- Job: roof over a drone's video electronics, and upper half of its camera's pivot seats.
- Datum: x right, y forward, z up from the floor; symmetrical about x 0.
- Deck below: top at z 34, 0.75 thick. It has 1.6 holes at (±12.1, 40.2) and 1.2 × 1.0 openings at (±13.2, 32.8).
- Rear neighbour: a roof edge at y 11.2, z 45.5, leaning 3°. Behind it hangs a ledge 6 wide, lower edge at z 40.3.
- Outside continues that roof: at y 15, 22.6 wide at z 45.2 and 31 wide at z 34.
- Pivot along x at y 45, z 34. Lower seats: 4.6 diameter out to x ±10.8 for O-rings, then 3.2 for pins ending at ±12.3.
- Camera bay: 19.2 wide at the pivot.
- Load: the camera lifts both seats with 43 N together.
- Knocks, 0 to 40 °C; 200,000 a year.

The 43 N at the pivot decides the layout. Screw bosses stand over the deck's 1.6 mm holes, 4.8 mm behind the pivot. With the rear edge bearing on the deck 28 mm further back, the screws carry 43 × (1 + 4.8/28) = 50 N, or 25 N each. A 1.6 mm rib ties each boss to both walls of its cheek, and another rib closes each pin's seat.

Two pegs, 1.0 × 0.8 mm, enter the deck's openings and place the cover before the screws go in. At the rear, where the neighbour offers only a ledge, a snap tab hooks a 1.1 mm barb under it. Slits 0.8 mm wide on both sides free it to bend.

I mould it in PP impact copolymer, with a 0.8 mm roof. It survives that bending and knocks at 0 °C, where plain PP turns brittle. The tab's sides lean 3.5°, so that the steel can shut there without a slide. The roof may sink slightly over the bosses.

The part in CadQuery (millimetres):

```python
"""Front cover."""

import math
import cadquery as cq

WIDTH, LENGTH, HEIGHT = 140, 113, 47
WALL = 0.75
DECK_Z = 21
RIM_Z = 28.5  # seam between the drone's lower shell and its upper one, whose deck carries this cover
NOSE, TAIL, TAIL_CORNER = (9.5, 54.8), -52.7, (8.5, -52.1)
FLANK = [(13.5, 52.4), (15.3, 34), (15.8, 5), (15.3, -25), (14.3, -47)]  # the body's side at the seam of the shells
TOP_LEAN, SHOULDER_R = 0.03, 1.2
ROOF = [  # y, height, crown, half width of the top facet, half width of the side facet at the seam of the shells
    (57, 45.6, 0.2, 11.5, 14.5), (43, 46.7, 0.35, 12.1, 16.0), (29, 46.9, 0.55, 11.9, 17.0), (15, 45.9, 0.7, 11.3, 17.4), (1, 44.0, 0.7, 11.2, 17.5),
    (-13, 41.1, 0.7, 11.1, 17.4), (-27, 37.7, 0.7, 10.7, 17.0), (-41, 34.1, 0.6, 9.9, 16.4), (-55, 30.4, 0.5, 8.9, 15.6)]
BROW = [(55.2, 37), (53, 43.9), (46.5, 46.7)]  # arc over the cheeks, y and z
RUMP = [(-45, 33.8), (-50.5, 31.2), (-53.2, 28)]  # arc over the tail
DRAFT = 1
PILOT_D = 1.1
BOSS_D = 3
COVER_SCREWS = [(12.1, 40.2), (-12.1, 40.2)]  # in the cheeks, close behind the camera's pivot, whose seats they keep shut
COVER_TIE, COVER_PILOT_TOP = 1.6, 43
SEAM_Y, SEAM_TOP, SEAM_LEAN, SEAM_GAP = 11.2, 45.5, 3, 0.4
SLIT_X, SLIT_W, SLIT_L = 4.3, 0.8, 3
CATCH_Z, CATCH_W, BARB, SHUT_OFF = 40.3, 6.4, 1.1, 3.5  # edges where steel shuts on steel lean by the last
PIVOT_Y, PIVOT_Z, PIVOT_D, PIVOT_END, PIVOT_PLAY = 45, 34, 3, 12.3, 0.2
GATE_ROOM = 0.8  # the journals run on past the pins, to clear the vestige of the gate
CAMERA_R = 8.8
BAY_X = 9.5
BAY_Y = PIVOT_Y - CAMERA_R
BAY_Z = 24.5
BAY_DRAFT = 0.75
BAY_R = 1
COVER_REACH = 1.3  # the cover's roof reaches on to the camera's back
COVER_WALL, CHEEK_WALL, COVER_GATE = 0.8, 0.9, 9.3
PEG_X, PEG_Y = (12.7, 13.7), (32.4, 33.2)
ORING_SEAT = 4.6
ORING_END = 10.8
PLAY = 0.1


def tan(angle):
    return math.tan(math.radians(angle))


def flip_x(p):
    return (-p[0], *p[1:])


def inner_arc(points, inset):
    points = [cq.Vector(*p) for p in points]
    centre = cq.Edge.makeThreePointArc(*points).arcCenter()
    return [(p + (centre - p).normalized() * inset).toTuple()[:2] for p in points]


def block(xs, ys, zs, draft=0.0):
    """A block that narrows by the draft from the first height to the second."""
    lean = abs(zs[1] - zs[0]) * tan(draft)
    width, length = xs[1] - xs[0], ys[1] - ys[0]
    return (
        cq.Workplane("XY", origin=(sum(xs) / 2, sum(ys) / 2, zs[0]))
        .rect(width, length)
        .workplane(offset=zs[1] - zs[0])
        .rect(width - 2 * lean, length - 2 * lean)
        .loft(ruled=True)
    )


def across(half):
    return -half, half


def paired(body):
    return body.mirror("YZ", union=True)


def body_plan(inset, z):
    """The body's outline at a height: widest at the seam of the shells."""
    side = inset + (z - RIM_Z) * TOP_LEAN
    flank = [(x - side, y) for x, y in FLANK]
    flank[0], flank[-1] = (flank[0][0], flank[0][1] - side * 0.6), (flank[-1][0], flank[-1][1] + inset * 0.5 + (side - inset) * 1.15)
    nose, corner = (NOSE[0] - 3, NOSE[1] + 1.8 - side * 1.2), (TAIL_CORNER[0] - side * 0.3, TAIL_CORNER[1] + side)
    return (
        cq.Workplane("XY", origin=(0, 0, z))
        .moveTo(*flip_x(flank[0]))
        .lineTo(*flip_x(nose))
        .lineTo(*nose)
        .lineTo(*flank[0])
        .spline(flank[1:], includeCurrent=True)
        .lineTo(*corner)
        .threePointArc((0, TAIL + side), flip_x(corner))
        .lineTo(*flip_x(flank[-1]))
        .spline([flip_x(p) for p in flank[-2::-1]], includeCurrent=True)
        .close()
        .val()
    )


def roof_section(y, top, crown, flat, base, inset):
    edge = top - crown
    lean = (base - flat) / (edge - RIM_Z)
    shoulder = flat + inset * (lean - math.hypot(1, lean)), edge - inset
    foot = shoulder[0] + lean * (shoulder[1] - RIM_Z + 2), RIM_Z - 2
    section = (
        cq.Workplane("XY")
        .moveTo(*shoulder)
        .lineTo(*foot)
        .lineTo(*flip_x(foot))
        .lineTo(*flip_x(shoulder))
        .threePointArc((0, top - inset * 1.02), shoulder)
        .close()
    )
    rounded = section.val().fillet2D(SHOULDER_R - inset, section.vertices(">Y").vals())
    return rounded.moved(cq.Location(cq.Plane.named("XZ", (0, y, 0))))


def canopy(inset):
    """The faceted body above the seam of the shells."""
    brow, rump = inner_arc(BROW, inset), inner_arc(RUMP, inset)
    facets = cq.Solid.makeLoft([roof_section(*row, inset) for row in ROOF])
    body = cq.Solid.makeLoft([body_plan(inset, RIM_Z), body_plan(inset, HEIGHT + 1)], True)
    profile = (
        cq.Workplane("YZ", origin=(-WIDTH / 2, 0, 0))
        .moveTo(*brow[0])
        .threePointArc(brow[1], brow[2])
        .lineTo(brow[2][0] - 3, HEIGHT + 4)
        .lineTo(rump[0][0], HEIGHT + 4)
        .lineTo(*rump[0])
        .threePointArc(rump[1], rump[2])
        .lineTo(rump[2][0], DECK_Z)
        .lineTo(brow[0][0], DECK_Z)
        .close()
        .extrude(WIDTH)
    )
    return cq.Workplane(obj=body).intersect(cq.Workplane(obj=facets)).intersect(profile)


def seam(z):
    return SEAM_Y + (SEAM_TOP - z) * tan(SEAM_LEAN)


def cover_space(gap, bottom):
    """All that lies ahead of the cross seam and over a height."""
    return (
        cq.Workplane("YZ", origin=(-WIDTH / 4, 0, 0))
        .polyline([(seam(bottom) + gap, bottom), (LENGTH, bottom), (LENGTH, 2 * HEIGHT), (seam(2 * HEIGHT) + gap, 2 * HEIGHT)])
        .close()
        .extrude(WIDTH / 2)
    )


def bay(side, rear):
    """The camera's bay between the cheeks, grown at its sides and rear. It is narrowest at z 24.5, below this cover, and widens upward from there."""
    rims = []
    for z, lean in ((BAY_Z, 0), (2 * HEIGHT, 3)):
        x, y = BAY_X + side + (z - BAY_Z) * tan(BAY_DRAFT), BAY_Y - rear - (z - BAY_Z) * tan(lean)
        rim = cq.Workplane("XY", origin=(0, 0, z)).polyline([(-x, y), (x, y), (x, LENGTH), (-x, LENGTH)]).close()
        rims.append(rim.val().fillet2D(BAY_R + side, rim.vertices("<Y").vals()))
    return cq.Workplane(obj=cq.Solid.makeLoft(rims, True))


def cheek_walls(gate, gate_zs, reach=0.0):
    """The bay with its walls; the rear one is open almost from side to side, for the camera's back and its ribbon cable."""
    return bay(CHEEK_WALL, WALL - reach).cut(block(across(gate), (BAY_Y - 5, BAY_Y + 3), gate_zs, DRAFT))


def pivot_seats():
    """The journals and the seats of the friction rings, with a lead-in on each side of the split."""
    mouth = ORING_SEAT / 2 + 0.3
    seats = cq.Workplane("YZ", origin=(-ORING_END, PIVOT_Y, PIVOT_Z)).circle(ORING_SEAT / 2).extrude(2 * ORING_END)
    lead_in = (
        cq.Workplane("YZ", origin=(-ORING_END, PIVOT_Y, PIVOT_Z))
        .polyline([(mouth, 0), (mouth - 0.6, 1), (0.6 - mouth, 1), (-mouth, 0), (0.6 - mouth, -1), (mouth - 0.6, -1)])
        .close()
        .extrude(2 * ORING_END)
    )
    journal = (
        cq.Workplane("YZ", origin=(CAMERA_R, PIVOT_Y, PIVOT_Z))
        .circle((PIVOT_D + PIVOT_PLAY) / 2)
        .extrude(PIVOT_END + GATE_ROOM - CAMERA_R)
    )
    return seats.union(lead_in).union(paired(journal))


def cover_pegs():
    """Two pegs under the front cover, which locate it in the upper shell's deck."""
    return paired(block(PEG_X, PEG_Y, (PIVOT_Z, PIVOT_Z - WALL)))


def tab_outline(ys, zs):
    """The cover's snap tab as seen from behind: it widens toward its root."""
    low, high = (CATCH_W / 2 + (z - CATCH_Z) * tan(SHUT_OFF) for z in zs)
    return (
        cq.Workplane("XZ", origin=(0, ys[1], 0))
        .polyline([(-low, zs[0]), (low, zs[0]), (high, zs[1]), (-high, zs[1])])
        .close()
        .extrude(ys[1] - ys[0])
    )


def make_front_cover():
    rear, hook = SEAM_Y + SEAM_GAP, CATCH_Z - 2 * PLAY
    tab = (
        cq.Workplane("YZ", origin=(-CATCH_W, 0, 0))
        .polyline([
            (rear - BARB, hook), (rear - BARB, hook - 0.4), (rear + 0.1, hook - 2.1), (rear + 0.7, hook - 2.1),
            (rear + 0.85, SEAM_TOP - 0.5), (rear + 0.04, SEAM_TOP - 0.5), (rear - 0.03, hook)])
        .close()
        .extrude(2 * CATCH_W)
        .intersect(tab_outline((0, BAY_Y), (PIVOT_Z, HEIGHT)))
    )

    room = canopy(COVER_WALL).cut(cheek_walls(COVER_GATE, (RIM_Z, HEIGHT + 1), COVER_REACH))
    # Screw bosses, tied to both walls of their cheeks, and the ribs that carry the pegs
    x, y = COVER_SCREWS[0]
    rib_zs = (PIVOT_Z - 1, HEIGHT)
    height = rib_zs[1] - rib_zs[0]
    boss = cq.Solid.makeCone(BOSS_D / 2, BOSS_D / 2 + height * tan(0.6), height)
    boss = boss.moved(cq.Location(cq.Plane((x, y, rib_zs[0]), (0.6, 0.8, 0), (0, 0, 1))))
    room = (
        room.cut(paired(cq.Workplane(obj=boss)))
        .cut(paired(block((BAY_X, BAY_X + 6), (y - COVER_TIE / 2, y + COVER_TIE / 2), rib_zs, -0.6)))
        .cut(paired(block((PEG_X[0] - 0.3, PEG_X[0] + 4), PEG_Y, rib_zs, -0.6)))
        # Ribs that close the camera's journals
        .cut(paired(block((BAY_X, BAY_X + 6), (PIVOT_Y - 0.4, PIVOT_Y + 0.4), rib_zs, -0.6)))
    )

    pilots = (
        cq.Workplane("XY", origin=(0, 0, PIVOT_Z))
        .pushPoints(COVER_SCREWS)
        .circle(PILOT_D / 2)
        .extrude(COVER_PILOT_TOP - PIVOT_Z)
        .intersect(canopy(COVER_WALL + 0.2))
    )
    return (
        canopy(0)
        .cut(room)
        .intersect(cover_space(SEAM_GAP, PIVOT_Z))
        .cut(bay(0, -COVER_REACH))
        .cut(pivot_seats())
        .cut(pilots)
        .union(cover_pegs())
        # Snap tab between two slits
        .union(tab)
        .cut(paired(block((SLIT_X - SLIT_W / 2, SLIT_X + SLIT_W / 2), (SEAM_Y, rear + SLIT_L), (CATCH_Z, HEIGHT))))
    )


result = make_front_cover()
```
